- Lower half of the egg-shaped body of a two-wheeled cat toy. 100,000 a year; indoors, bitten and knocked.
- Datum: middle of the axle, x along it, y forward. The upper half meets it at z = 0. Shared outline: 32 mm across at the axle, y -17.5 to 33.5, with 19 mm shoulders to x ±16.1.
- Gear covers: 8 mm bosses on the axle, each with a 2.8 mm wide lobe whose round end is centred at y 5.25, pass the shoulders' ends; 5.6 mN m reaction.
- Wheels: a lip of 20 mm bore runs round each shoulder, and an 18 mm ring, 0.35 mm off the shoulder's end, lands on it in a knock; 50 N pull, which the gear cover passes to the end's inner face.
- Nose button: 7 mm neck, 8.6 mm flange at y 30.2 to 31.2, 5.6 mm stem back to y 17; slides 0.8 mm; 50 N pull.
- Tail: 3 mm; 6.6 mm head from y -14.65 forward, 5 x 2 mm key 0.7 behind it; 50 N pull.
- Main board: y 12.1 to 13.1, shoulders at z -5.4 beyond x ±8.9; pushed down with 35 N.
- Cell: 14 mm wide, y 1.2 to 7.7, bottom z -11.
- Counterweight: front face y -10.4; 8 x 0.8 mm light board on it, to z -9.8.

Everything inside has to be laid in from above, so the split plane halves every bore: nose, tail and gear covers drop in and the upper half traps them. It also lets the mould open without slides. ABS takes knocks and cements well; the wall is 1.3 mm.

- The nose's flange lies behind the front wall and the tail's head ahead of the rear one, so both pulls end on solid wall. A cross wall at y 29.35 stops the nose when it is pushed, and a rib at y 19 guides its stem.
- The shoulders' ends copy the gear covers' lobed bosses, which keeps the gearboxes from turning.
- Two forks hold the board. Their floors, 1 mm wide, take the plug's push: 35 N on 2 mm² is 18 MPa.
- Three ribs carry the cell. Ribs at the rear stop the counterweight and flank the light board.
- Four 1.3 mm pegs, 2 mm long, enter before the 0.8 mm lip and hold the upper half while the cement sets.

The part in CadQuery (millimetres):

```python
"""Back shell: the lower half, as the toy lies belly up. The belly shell is the upper half."""

import math
import cadquery as cq

DRAFT, RIB_DRAFT = 1.0, 0.5
PLAY = 0.05  # between parts that lie against each other
FIT = 0.1  # what a moulded size may stray
LEAD = 0.3  # lead-in chamfers
WALL = 1.3
REAR_Y, FRONT_Y = -16.5, 33.5
EGG_ARCS = [(16, 90), (36, 17), (200, 5), (26, 17)]  # radius and sweep of the outline, from the tail forward
TIP_R = 1.1
SHOULDER_D, SHOULDER_X = 19, 16.1
TAIL_BOSS_Y, TAIL_BOSS_D, TAIL_BOSS_ROOT_D, TAIL_BOSS_BLEND = -17.5, 4.0, 6.6, 1.9
PORT_Y = 14.3
ROOM_REAR_Y, ROOM_FRONT_Y = -14.7, 31.3  # seats of the tail's head and the nose's flange
LIP_INSET, LIP_T, LIP_H, LIP_SPAN = 1.0, 0.95, 0.8, (14.5, 21.8)  # a step that keeps the long flanks flush at the seam
RIB, RIB_HEAD, RIB_HEAD_TAPER = 1.0, 0.7, 25  # ribs that pass a part end in a wedge
PEG_D = 1.3
PEG_L = 2
PEG_FOOT_D = 1.9
SHELL_PEGS = [(13.8, -7.2), (6.8, 24.2)]
USB_T = 2.45
BOARD_T = 1.0
BOARD_Y = PORT_Y - USB_T / 2 - BOARD_T
FORK_X, FORK_FLOOR_Z, FORK_TOP_Z = 9.2, 5.4, 2.7  # two forks in each shell hold the board
NOSE_D = 10
NECK_D = 7
NECK_PLAY = 0.3
MOUTH_D = 8.8
MOUTH_DEPTH = 0.8
STEM_D = 5.6
GUIDE_Y = 19
GUIDE_W = 8.6
FLANGE_T = 1
FLANGE_Y = ROOM_FRONT_Y - FIT
NOSE_TRAVEL = 0.8
STOP_Y = FLANGE_Y - FLANGE_T - NOSE_TRAVEL - PLAY
TAIL_D = 3
TAIL_KEY_W = 5
TAIL_KEY_H = 2
TAIL_KEY_L = 0.7
WEIGHT_Y = -10.4
WEIGHT_RIB_Z = 5
WEIGHT_RIB_X = 7.2
LIGHT_W = 8
LIGHT_L = 19.6
LIGHT_T = 0.8
LIGHT_Y = WEIGHT_Y + PLAY
MODULE = 0.3
STAGES = [(9, 38), (12, 23), (9, 26)]  # the first and the last wheel are on the axle's line
BEARING_BOSS_D = 8
PIN_BOSS_D = 2.8
CELL_L = 20
CELL_T = 6.5
GUARD_BOARD = (12, 4, 2)
CELL_H = CELL_L + GUARD_BOARD[2]
CELL_SWELL = 1
POCKET_Y = 0.2
CELL_Y = POCKET_Y + CELL_SWELL
CELL_RIB_PITCH = 4
TYRE_D = 36
CENTRES = [MODULE * (pinion + wheel) / 2 for pinion, wheel in STAGES]


def drafted(x, y, z=0, draft=-RIB_DRAFT):
    """A block that goes down from a level rectangle between two x and two y; it widens if the draft is negative."""
    length, width = abs(x[1] - x[0]), abs(y[1] - y[0])
    shrink = TYRE_D * math.tan(math.radians(draft))
    return (
        cq.Workplane("XY", origin=(sum(x) / 2, sum(y) / 2, z))
        .rect(length, width)
        .workplane(offset=-TYRE_D / 2)
        .rect(length - shrink, width - shrink)
        .loft(ruled=True)
    )


def wedged(x, y, z):
    """A drafted rib with a lead-in on top."""
    head = (
        cq.Workplane("XY", origin=(sum(x) / 2, sum(y) / 2, z))
        .rect(abs(x[1] - x[0]), abs(y[1] - y[0]))
        .extrude(RIB_HEAD, taper=RIB_HEAD_TAPER)
    )
    return drafted(x, y, z).union(head)


def egg_arcs():
    """Centre, radius, start angle and sweep of each arc of the body's outline."""
    x, y, last, angle = 0, REAR_Y, 0, -90
    arcs = []
    for radius, sweep in (*EGG_ARCS, (TIP_R, 180 - sum(sweep for _, sweep in EGG_ARCS))):
        x += (last - radius) * math.cos(math.radians(angle))
        y += (last - radius) * math.sin(math.radians(angle))
        arcs.append((x, y, radius, angle, sweep))
        last, angle = radius, angle + sweep
    return arcs


def egg_outline(inset):
    """Half of the body's outline, or of one that lies inset within it."""
    outline = cq.Workplane("XY").moveTo(0, REAR_Y + inset)
    for x, y, radius, start, sweep in egg_arcs()[:-1] if inset else egg_arcs():
        middle, end = [
            (x + (radius - inset) * math.cos(math.radians(angle)), y + (radius - inset) * math.sin(math.radians(angle)))
            for angle in (start + sweep / 2, start + sweep)
        ]
        outline = outline.threePointArc(middle, end)
    return outline.lineTo(0, end[1]).close()


def tail_boss_outline():
    """The boss round the tail, which blends into the egg."""
    end, root = (TAIL_BOSS_D / 2, TAIL_BOSS_Y), (TAIL_BOSS_ROOT_D / 2, REAR_Y + 0.45)
    return (
        cq.Workplane("XY")
        .moveTo(0, root[1])
        .lineTo(0, TAIL_BOSS_Y)
        .lineTo(*end)
        .radiusArc(root, TAIL_BOSS_BLEND)
        .close()
    )


def half_body(inset=0):
    """The egg and its shoulders below the seam; inset by the wall, the room inside."""
    ends = (ROOM_REAR_Y, ROOM_FRONT_Y) if inset >= WALL else (TAIL_BOSS_Y - 1, FRONT_Y + 1)
    body = egg_outline(inset).revolve(360, (0, 0), (0, 1))
    body = body.union(cq.Workplane("ZY").cylinder(TYRE_D, SHOULDER_D / 2 - inset))
    if not inset:
        body = body.union(tail_boss_outline().revolve(360, (0, 0), (0, 1)))
    return body.intersect(drafted((inset - SHOULDER_X, SHOULDER_X - inset), ends, draft=DRAFT))


def lip_outline(z=0, grow=0):
    """A strip along one side of the seam, between two insets and over a stretch of y."""
    x0, y0, radius, _, _ = egg_arcs()[2]
    outer, inner = radius - LIP_INSET + grow, radius - LIP_INSET - LIP_T - grow
    rear, front = LIP_SPAN[0] - grow, LIP_SPAN[1] + grow
    middle = (rear + front) / 2

    def at(r, y):
        return x0 + math.sqrt(r**2 - (y - y0) ** 2), y

    return (
        cq.Workplane("XY", origin=(0, 0, z))
        .moveTo(*at(outer, rear))
        .threePointArc(at(outer, middle), at(outer, front))
        .lineTo(*at(inner, front))
        .threePointArc(at(inner, middle), at(inner, rear))
        .close()
    )


def seam_bores():
    """The bores that the seam halves: for the nose's neck and stem, the tail and its key, and the gear covers' bosses."""
    neck, stem, mouth = (NECK_D + NECK_PLAY) / 2, (STEM_D + NECK_PLAY) / 2, FRONT_Y - MOUTH_DEPTH
    bores = cq.Workplane("XZ", origin=(0, GUIDE_Y + RIB + 0.5, 0)).circle(stem).extrude(RIB + 1)
    nose = (
        cq.Workplane("XY")
        .polyline([(0, STOP_Y - WALL - 0.5), (stem + FIT, STOP_Y - WALL - 0.5), (stem + FIT, STOP_Y + 0.5), (neck, STOP_Y + 0.5), (neck, mouth),
                   (MOUTH_D / 2, FRONT_Y), (MOUTH_D / 2, FRONT_Y + 0.5), (0, FRONT_Y + 0.5)])
        .close()
        .revolve(360, (0, 0), (0, 1))
    )
    tail = (
        cq.Workplane("XZ", origin=(0, ROOM_REAR_Y + 0.5, 0))
        .circle(TAIL_D / 2 + PLAY)
        .extrude(ROOM_REAR_Y - TAIL_BOSS_Y + 1.5)
    )
    key = cq.Workplane("XY", origin=(0, ROOM_REAR_Y - TAIL_KEY_L, 0)).box(
        TAIL_KEY_W + 2 * PLAY, TAIL_KEY_L + 0.5, TAIL_KEY_H + 2 * PLAY, centered=(True, False, True)
    )
    bores = bores.union(nose).union(tail).union(key)
    # A gear cover's two bosses, for the wheel's shaft and the second gear's pin; in the shoulder they take the motor's reaction
    depth, pin_d = WALL + 0.3, PIN_BOSS_D + 2 * PLAY
    for middle in (SHOULDER_X, -SHOULDER_X):
        bosses = (
            cq.Workplane("YZ", origin=(middle - depth, 0, 0))
            .circle(BEARING_BOSS_D / 2 + PLAY)
            .extrude(2 * depth)
            .center(CENTRES[1] / 2, 0)
            .slot2D(CENTRES[1] + pin_d, pin_d)
            .extrude(2 * depth)
        )
        bores = bores.union(bosses)
    return bores


def shell_pegs():
    return [(hand * x, y) for x, y in SHELL_PEGS for hand in (1, -1)]


def shell_ribs():
    """What the shell has inside: ribs and bosses that grow from their tops, with draft, until they meet the shell"""
    flare = TYRE_D / 2 * math.tan(math.radians(RIB_DRAFT))
    # The wall that stops the nose in a crash, its stem's rear guide, and the pegs' bosses
    ribs = [drafted((-NOSE_D, NOSE_D), (STOP_Y - WALL, STOP_Y)), drafted((-GUIDE_W / 2, GUIDE_W / 2), (GUIDE_Y, GUIDE_Y + RIB))]
    for x, y in shell_pegs():
        ribs.append(
            cq.Workplane("XY", origin=(x, y, 0))
            .circle(PEG_FOOT_D / 2)
            .workplane(offset=-TYRE_D / 2)
            .circle(PEG_FOOT_D / 2 + flare)
            .loft(ruled=True)
        )
    # The cell stands on three ribs of the back shell
    ribs += [drafted((k * CELL_RIB_PITCH - RIB / 2, k * CELL_RIB_PITCH + RIB / 2), (CELL_Y, CELL_Y + CELL_T), -CELL_H / 2) for k in (-1, 0, 1)]
    slot = (BOARD_Y - FIT, BOARD_Y + BOARD_T + FIT)
    edge, rear, face = LIGHT_W / 2 + 2 * FIT, WEIGHT_Y + FIT, LIGHT_Y + LIGHT_T + FIT
    for hand in (1, -1):
        # The rear peg's boss fills the shoulder's corner
        ribs.append(drafted((hand * SHELL_PEGS[0][0], hand * SHOULDER_X), (-SHOULDER_D / 2, SHELL_PEGS[0][1])))
        # A fork for the main board
        fork = (hand * FORK_X, hand * (FORK_X + RIB))
        ribs.append(drafted(fork, (slot[0] - RIB / 2, slot[1] + RIB / 2), -(FORK_FLOOR_Z + PLAY)))
        ribs += [wedged(fork, (slot[0] - RIB, slot[0]), -FORK_TOP_Z), wedged(fork, (slot[1], slot[1] + RIB), -FORK_TOP_Z)]
        # A rib that stops the counterweight and flanks the light board, with a floor and a finger for the board's end
        ribs.append(drafted((hand * (edge - RIB), hand * (edge + RIB / 2)), (rear + FIT, face + RIB / 2), -(LIGHT_L / 2 + PLAY)))
        ribs += [wedged((hand * edge, hand * WEIGHT_RIB_X), (rear, face + FIT), -WEIGHT_RIB_Z),
                 wedged((hand * (edge - RIB - FIT), hand * (edge + RIB)), (face, face + RIB), -(LIGHT_L / 2 - 0.6))]
    # The lip's root
    root = cq.Workplane(obj=cq.Solid.makeLoft([lip_outline().val(), lip_outline(-TYRE_D / 2, flare).val()], True))
    ribs += [root, root.mirror("YZ")]

    joined = ribs[0]
    for rib in ribs[1:]:
        joined = joined.union(rib)
    return joined.intersect(half_body(WALL / 2))


shell = half_body().cut(half_body(WALL)).union(shell_ribs())
lip = lip_outline().extrude(LIP_H)
shell = shell.union(lip).union(lip.mirror("YZ"))
# The pegs enter first, bring the belly into line, and hold it while the cement sets
pegs = (
    cq.Workplane("XY")
    .pushPoints(shell_pegs())
    .circle(PEG_D / 2)
    .extrude(PEG_L)
    .faces(">Z")
    .edges()
    .chamfer(LEAD)
)
shell = shell.union(pegs).cut(seam_bores())

result = shell
```
